In a swinging-bucket rotor, each bucket hangs from this part and swings on it. Datum: the pivot axis, where it crosses the bucket's axis.

The bucket offers a spigot 34.58 mm across, from its 41.2 mm collar at -12.5 mm up to -9. A cap 33.4 mm across turns inside, up to +4. The rotor's well has a 21 mm radius here. On each side a groove 5.2 mm wide carries the pivot, with flat flanks from 21 to 23.5 mm off the bucket's axis and an end at 26.4. Across the grooves the well is 49.5 mm long, and a bucket turned that way must not go in.

Once level, the bucket has to move 0.4 mm outward against about 400 N, then rest on the rotor. At 32,000 rpm the travel grows to about 1 mm, and each pivot carries 1,800 N. Autoclaved at 121 °C. 3,000 a year.

This is a hanger and a spring in one, so I want a strong metal with a low modulus: titanium grade 5, aged. It is drilled and turned from bar over 52 mm across, then milled.

The foot is pressed onto the spigot, 0.08 mm tight, and flares out to the collar's width. Above it, two 2.5 mm slots free the ring except for two posts, 7 mm wide, set a quarter turn from the pins. Four windows then leave eight spans, 2.2 mm high below and 1 mm above. I estimate 960 N/mm, or 384 N at 0.4 mm. The windows narrow toward the pins, so the spans are thickest at their roots. At full travel they may still pass yield locally, which a proof spin must settle.

The pins are 5 mm thick and span 52 mm, 2.5 more than the well's length. At a lever of 3.1 mm, 1,800 N bends them to about 455 MPa. A 0.5 mm fillet eases each root.

The model, in OpenSCAD:

```openscad
// Hanger.

$fn = 192;

COLLAR_R = 20.6;
COLLAR_TOP = -12.5;
SPIGOT_R = 17.25;
CHAMFER = 0.3;
RING_R = 19.5;
RING_HALF = 5;
PAD_Y = 19.2;
WAIST_Z = -10;
SLOT_W = 2.5;
POST_HALF = 3.5;
SPAN_LOW = 2.2;  // four windows leave eight spans, a spring of 960 N/mm that seats at 1,400 rpm
SPAN_HIGH = 1;
WINDOW_X = 3.7;
WINDOW_Y = 6;
NOSE_R = 2.6;  // the windows narrow toward the pins, so the spans are thickest at their roots
NOSE_ANGLE = 25;
NOSE_BLEND = 8;
PIN_D = 5;
PIN_ROUND = 2;
PIN_FILLET = 0.5;
PIN_END = 26;  // the pins span 2.5 more than the well is long, so the bucket goes down only in the grooves
WINDOW_W = 2 * RING_HALF - SPAN_LOW - SPAN_HIGH;
WINDOW_Z = (SPAN_LOW - SPAN_HIGH) / 2;
NOSE_X = WINDOW_X + NOSE_R - NOSE_R / sin(NOSE_ANGLE);
NOSE_END = NOSE_X + WINDOW_W / 2 / tan(NOSE_ANGLE);
eps = 0.01;

function arc(centre, r, from, to, steps = 32) =
    [for (i = [0:steps]) let (a = from + (to - from) * i / steps) centre + r * [cos(a), sin(a)]];

module slot(length, width) {
    hull()
        for (s = [-1, 1])
            translate([s * (length - width) / 2, 0])
                circle(d = width);
}

module nose() {
    low = SPAN_LOW - RING_HALF;
    high = RING_HALF - SPAN_HIGH;
    blend_x = NOSE_END + NOSE_BLEND * tan(NOSE_ANGLE / 2);
    polygon(concat(
        arc([blend_x, high - NOSE_BLEND], NOSE_BLEND, 90, 90 + NOSE_ANGLE),
        arc([WINDOW_X + NOSE_R, WINDOW_Z], NOSE_R, 90 + NOSE_ANGLE, 270 - NOSE_ANGLE),
        arc([blend_x, low + NOSE_BLEND], NOSE_BLEND, 270 - NOSE_ANGLE, 270),
        [[COLLAR_R, low], [COLLAR_R, high]]
    ));
}

module window() {
    intersection() {
        translate([0, COLLAR_R, 0])
            rotate([90, 0, 0])
                linear_extrude(COLLAR_R)
                    nose();
        rotate([90, 0, 90])
            linear_extrude(COLLAR_R)
                translate([WINDOW_Y + RING_R, WINDOW_Z])
                    slot(2 * RING_R, WINDOW_W);
    }
}

module windows() {
    for (i = [0, 1], j = [0, 1])
        mirror([i, 0, 0])
            mirror([0, j, 0])
                window();
}

module ring() {
    rotate_extrude()
        polygon([
            [SPIGOT_R + CHAMFER, COLLAR_TOP],
            [COLLAR_R, COLLAR_TOP],
            [RING_R, WAIST_Z],
            [RING_R, RING_HALF],
            [SPIGOT_R + CHAMFER, RING_HALF],
            [SPIGOT_R, RING_HALF - CHAMFER],
            [SPIGOT_R, COLLAR_TOP + CHAMFER]
        ]);
}

// a pivot pin along +z, with its root on z = 0
module pin() {
    length = PIN_END - PAD_Y;
    root_r = PIN_D / 2 + PIN_FILLET;
    rotate_extrude()
        polygon(concat(
            [[0, -eps], [root_r, -eps]],
            arc([root_r, PIN_FILLET], PIN_FILLET, 270, 180),
            arc([PIN_D / 2 - PIN_ROUND, length - PIN_ROUND], PIN_ROUND, 0, 90),
            [[0, length]]
        ));
}

module hanger() {
    difference() {
        ring();
        // two slots free the ring but for two posts
        for (s = [1, -1])
            rotate([90, 0, 90])
                linear_extrude(2 * COLLAR_R, center = true)
                    translate([s * (POST_HALF + RING_R), -RING_HALF - SLOT_W / 2])
                        slot(2 * RING_R, SLOT_W);
        windows();
        // two flats, and a pivot pin on each
        for (s = [1, -1])
            translate([0, s * (PAD_Y + 1), 0])
                cube([RING_R, 2, 2 * RING_HALF + SLOT_W], center = true);
    }
    for (s = [1, -1])
        translate([0, s * PAD_Y, 0])
            rotate([-s * 90, 0, 0])
                pin();
}

hanger();
```
